A long tension spring takes part of a mower arm's weight off the ground. At the machine's end, its hook needs something to hang on.

The stud stands out from a 10 mm steel cheek plate; take the plate's back face as datum. The hook is of 10 mm wire, on coils 48 mm wide inside, and its middle must lie 82 mm behind the datum to pull in line with the arm. The plate's hole is cut to suit, and its front face should stay flat.

With the arm at its lowest, the spring pulls with 2.1 kN, square to the stud. The hook rocks a little as the arm follows the ground, and it must not jump off when the spring goes slack. Wet and dirty outdoors. We build 20 a year.

The stud is a short cantilever, so the bending at the plate decides its diameter. The load gives 2.1 kN x 82 mm = 172 N m. At 22 mm diameter the section modulus is 1,045 mm³, so the stress is 165 MPa, less than half the yield of S355. That steel also welds readily to the plate.

It is turned in one piece: a 22 mm shank, 100 mm long, with a head 32 mm across and 5 thick. The shank fills the plate's 10 mm and reaches 90 mm beyond it. The hook's wire ends at 87 mm, so it has 3 mm of play before the head. The head stands 5 mm proud all round and keeps a slack hook on, but only one that is narrower inside than the head's 32 mm. Left at the coils' full 48 mm, it would slip over, so the spring must be ordered with this hook bent in to 26 mm. As it can't pass the head either way, it also needs a mouth of 24 mm between its tip and the coils, to go onto the shank from the side.

The plain end has a 1 mm chamfer and finishes flush with the plate's front, where it is welded. Ground flat, that weld is only 1 mm deep and too weak alone: as a ring 22 mm across it has a section modulus of 380 mm³, and with the hook 92 mm away, 193 N m would put 508 MPa on it, above the yield. So the stud is also welded all round at the plate's back, with a 6 mm fillet. Its throat of 4.2 mm gives 1,597 mm³, and 108 MPa under the 172 N m there.

The model, in build123d, is of the stud alone, without its welds; the spring's bent-in hook with its mouth is still to be drawn:

```python
"""Root stud, from its plain end at the plate's front; the datum, the plate's back face, is at z = 10."""

import math
from build123d import *

FRONT_CHEEK_Y = -630
CHEEK_T = 10
SPRING_Y = -548
STUD_D = 22


def less(point, origin):
    """A point as seen from an origin; a radius after its coordinates is kept."""
    return point[0] - origin[0], point[1] - origin[1], *point[2:]


def closed_face(arcs):
    """The face inside arcs (start, middle or None, end) that straight lines connect."""
    edges = []
    for (start, middle, end), following in zip(arcs, arcs[1:] + arcs[:1]):
        if middle is not None:
            edges.append(Edge.make_three_point_arc(start, middle, end))
        if (following[0] - end).length > 1e-6:
            edges.append(Edge.make_line(end, following[0]))
    face = Face(Wire(edges))
    return face if face.normal_at().Z > 0 else -face


def outline(*corners, about=(0, 0)):
    """A face from its corners, (x, y) or (x, y, radius)."""
    points, arcs = [Vector(*less(c, about)[:2]) for c in corners], []
    for k, (corner, p) in enumerate(zip(corners, points)):
        if len(corner) < 3 or not corner[2]:
            arcs.append((p, None, p))
            continue
        a, b = (points[k - 1] - p).normalized(), (points[(k + 1) % len(points)] - p).normalized()
        half, r = math.acos(a.dot(b)) / 2, corner[2]
        arcs.append((p + a * (r / math.tan(half)), p + (a + b).normalized() * (r / math.sin(half) - r), p + b * (r / math.tan(half))))
    return closed_face(arcs)


def half_section(*corners):
    """Corners (radius, z) of a piece that is turned about z."""
    return Plane.XZ * outline(*corners)


length = SPRING_Y + 8 - FRONT_CHEEK_Y + CHEEK_T

r = STUD_D / 2
with BuildPart() as pin:  # welded flush at z = 0, and all round at z = 10 with a 6 mm fillet
    revolve(half_section((0, 0), (r - 1, 0), (r, 1), (r, length), (r + 5, length), (r + 5, length + 4), (r + 4, length + 5), (0, length + 5)), Axis.Z)

result = pin.part
```
